We want a shaft that carries a small drone's propeller and gear. Heights are from the top face of the motor pod.

Two oiled bronze bushes hold it, each 2.0 mm in bore and 1.5 mm long: the upper from −0.5 to −2.0 mm, the lower from −11.5 to −13.0 mm. The pod is closed at −13.8 mm. A plastic gear with a 2.36 mm bore is pressed on from −4.8 to −2.5 mm, and a nylon propeller hub with a 1.86 mm bore from 0.3 to 2.6 mm.

The propeller pulls up with 0.43 N in flight and rests its weight on the shaft otherwise; the bushes must take both, with no clips or washers. Torque reaches 5 mN m, and speed 8,800 rpm. It mustn't rust in damp air. Output is 400,000 a year.

The bushes are also the thrust bearings, so the shaft needs a shoulder at each. A thicker barrel between them gives both: 2.4 mm across, from −11.5 to −2.3 mm, with 0.3 mm of end play. Lift presses its upper shoulder on the bush over 1.4 mm², about 0.3 MPa.

This shape suits cold heading: stainless wire of the barrel's diameter is cut, and both ends are squeezed down. No metal is wasted, and 400,000 a year pays for the dies.

The journals are 1.96 mm, which leaves 0.02 mm a side in the bushes. The top steps down again to 1.9 mm, so that its knurled end can pass through the upper bush; the hub then grips it by 0.04 mm. Torsion there is 16 × 5 / (π × 1.9³) = 3.7 MPa, which is trivial.

The gear and hub seats are knurled afterwards. Both ends are chamfered by 0.2 mm, and the foot stops 0.6 mm above the pod's floor.

CAD program (build123d, mm):

```python
"""Rotor shaft."""

from functools import cache
from build123d import *

POD_SEAM = 11.5
BUSH_L = 1.5
BUSH_TOP = 0.5
JOURNAL_D, BARREL_D, SHAFT_END_D = 1.96, 2.4, 1.9
SHAFT_TOP, SHAFT_FOOT, END_PLAY = 2.6, 13.2, 0.3
HUB_FOOT = 0.3
SHAFT_PROFILE = [(0, -SHAFT_FOOT), (JOURNAL_D / 2 - 0.2, -SHAFT_FOOT), (JOURNAL_D / 2, 0.2 - SHAFT_FOOT), (JOURNAL_D / 2, -POD_SEAM), (BARREL_D / 2, -POD_SEAM),
                 (BARREL_D / 2, -BUSH_TOP - BUSH_L - END_PLAY), (JOURNAL_D / 2, -BUSH_TOP - BUSH_L - END_PLAY), (JOURNAL_D / 2, HUB_FOOT), (SHAFT_END_D / 2, HUB_FOOT),
                 (SHAFT_END_D / 2, SHAFT_TOP - 0.2), (SHAFT_END_D / 2 - 0.2, SHAFT_TOP), (0, SHAFT_TOP)]


@cache
def make_rotor_shaft():
    with BuildPart() as shaft:
        with BuildSketch(Plane.XZ):
            Polygon(*SHAFT_PROFILE, align=None)
        revolve(axis=Axis.Z)
    return shaft.part


result = make_rotor_shaft()
```
